Two whip antennas hang under the rear arms of a drone, one on each, and this part holds one of them; 480 are needed a year. The arm is a carbon tube 30 mm in diameter with its axis 230 mm above the ground, and its end is free during assembly. The antenna weighs 18 g and has a 6.35 mm threaded bulkhead connector, 10 mm long, which lies parallel to the tube and takes a nut 8 mm across flats. Its joint, 13 mm in diameter, sits 27 mm outboard of the connector's seat, and from there the whip hangs 158 mm down. The tip must stay at least 40 mm above the ground. The tube must not be drilled, and the part works in vibration and spray.

With only 18 g to carry, the load is small, and 480 small parts a year don't justify a mould. It is printed in PA12 powder.

A closed ring slides over the tube's free end. It is 16 mm long, with a 30.2 mm bore and a 2.4 mm wall. As printed, not every ring will go on: powder printing holds such a bore only to about ±0.3 mm, so it can come out at 29.9 mm, 0.1 mm too small for the tube. So each bore is gauged, and a tight one reamed to 30.2 mm, before the inserts go in; a note in the program calls for it. Two bosses on opposite sides take M3 inserts, whose screws press on the tube and hold the ring without a hole in the carbon.

A lug 3 mm thick and 13 mm wide carries the connector in a 6.6 mm hole, which leaves 7 mm of the thread for the nut.

The hole lies 24 mm below the tube's axis. The antenna's joint then passes 24 − 15 − 6.5 = 2.5 mm under the tube, and the whip's tip ends 230 − 24 − 158 = 48 mm above the ground.

CAD program (CadQuery, mm):

```python
"""Antenna clamp. The origin is on the tube's axis, 230 mm above the ground, in the plane of the connector's seat; x points outboard and z up."""

import cadquery as cq

INNER_D = 30
ANTENNA_CLAMP_L = 16
ANTENNA_CLAMP_D = 35
ANTENNA_DROP = 24
ANTENNA_LUG_T = 3
SMA_D = 6.35
ANTENNA_BOSS = INNER_D / 2 + 4

ring = cq.Workplane("YZ").circle(ANTENNA_CLAMP_D / 2).extrude(ANTENNA_CLAMP_L / 2, both=True)
bosses = cq.Workplane("XZ").circle(4).extrude(ANTENNA_BOSS, both=True)
lug = (
    cq.Workplane("YZ")
    .center(0, -ANTENNA_DROP / 2)
    .slot2D(ANTENNA_DROP + 13, 13, 90)
    .extrude(-ANTENNA_LUG_T)
)

# gauge each printed bore, and ream a tight one to 30.2 before the inserts go in
bore = cq.Workplane("YZ").circle(INNER_D / 2 + 0.1).extrude(ANTENNA_CLAMP_L / 2, both=True)
boss_holes = cq.Workplane("XZ").circle(4 / 2).extrude(ANTENNA_BOSS, both=True)
sma_hole = (
    cq.Workplane("YZ")
    .center(0, -ANTENNA_DROP)
    .circle((SMA_D + 0.25) / 2)
    .extrude(-ANTENNA_LUG_T)
)

result = ring.union(bosses).union(lug).cut(bore).cut(boss_holes).cut(sma_hole)
```
